We need the shaft that turns a boom's winding hub: 20 N m steady, 30 N m at peak, slow, in both directions.

z = 0 is the hub's mid-plane.

- Bearings 6003 (17 x 35 x 10): from 24 to 34 and from -24 to -34.
- Hub: bored 30.3 mm from -8 to 8, and 20.3 mm beyond that on the plus side.
- A steel drive plate screwed to the hub, z = -14 to -8, with a slot 30.2 x 21.05 mm.
- Gearbox: hollow shaft from 38 to 74, 15 mm bore, keyway for a 5 x 5 x 28 key to DIN 6885.
- Encoder at the minus end: it reads a 6 x 3 mm magnet glued on the axis, its face at -35.5.

The hub must not shift along the shaft. Indoors, dry. 15 a year.

The keyed end is the weakest place. The gearbox fixes it at 15 mm, and the keyway leaves a core of about 12 mm. At 30 N m that core sees 30,000 / (π x 12³ / 16) = 88 MPa. 42CrMo4 has ample reserve, also for the key's edges. The shaft is turned from both ends, milled and blackened.

In the middle a 30 mm collar runs from -14 to 8. Over its first 6 mm it has two flats, 21 mm across, which fill the drive plate's slot. At peak the edge pressure there is about 65 MPa. The rest of the collar is caught between plate and hub, so the hub can't shift.

20 mm shoulders end at ±24 and stop the bearings, whose seats are 17.01 mm for a light press. A recess 6.1 mm wide and 1.5 mm deep centres the magnet and leaves half of it standing out toward the encoder.

CAD program (CadQuery, mm):

```python
"""Hub shaft."""

import cadquery as cq

K5 = 0.01

ROOM = 18
PLATE_T = 6
FACE = ROOM + PLATE_T
SHAFT_D = (17 + K5, 20, 30, 14.97)                   # bearings, shoulders, collar, in the gearbox
SHAFT_Z = (-34, -FACE, -14, 8, FACE, 37, 72)
SHAFT_FLATS = (-14, -8, 10.5)                        # from, to, height over the axis
KEY_W = 5
KEY_Z = (41, 69)
KEYWAY_FLOOR = 4.5
MAGNET_SEAT = (6.1, 1.5)


def stepped(diameters, places, leads, lead=0.5):
    """A shaft: a diameter between each two places, with a lead-in where it steps up."""
    body = cq.Workplane("XY")
    for d, start, end, ends in zip(diameters, places, places[1:], leads):
        body = body.union(
            cq.Workplane("XY", origin=(0, 0, start))
            .circle(d / 2)
            .extrude(end - start)
            .faces(ends)
            .edges()
            .chamfer(lead)
        )
    return body


shaft = stepped(
    [SHAFT_D[i] for i in (0, 1, 2, 1, 0, 3)],
    SHAFT_Z,
    ("<Z", "<Z", "|Z", ">Z", ">Z", ">Z"),
)

start, end, height = SHAFT_FLATS
flats = (
    cq.Workplane("XY", origin=(0, 0, start))
    .pushPoints([(0, side * (height + SHAFT_D[2]) / 2) for side in (-1, 1)])
    .rect(2 * SHAFT_D[2], SHAFT_D[2] - height)
    .extrude(end - start)
)

keyway = (
    cq.Workplane("XZ", origin=(0, KEYWAY_FLOOR, sum(KEY_Z) / 2))
    .slot2D(KEY_Z[1] - KEY_Z[0], KEY_W, 90)
    .extrude(-(SHAFT_D[3] - KEYWAY_FLOOR))
)

magnet_seat = (
    cq.Workplane("XY", origin=(0, 0, SHAFT_Z[0]))
    .circle(MAGNET_SEAT[0] / 2)
    .extrude(MAGNET_SEAT[1])
)

result = shaft.cut(flats).cut(keyway).cut(magnet_seat)
```
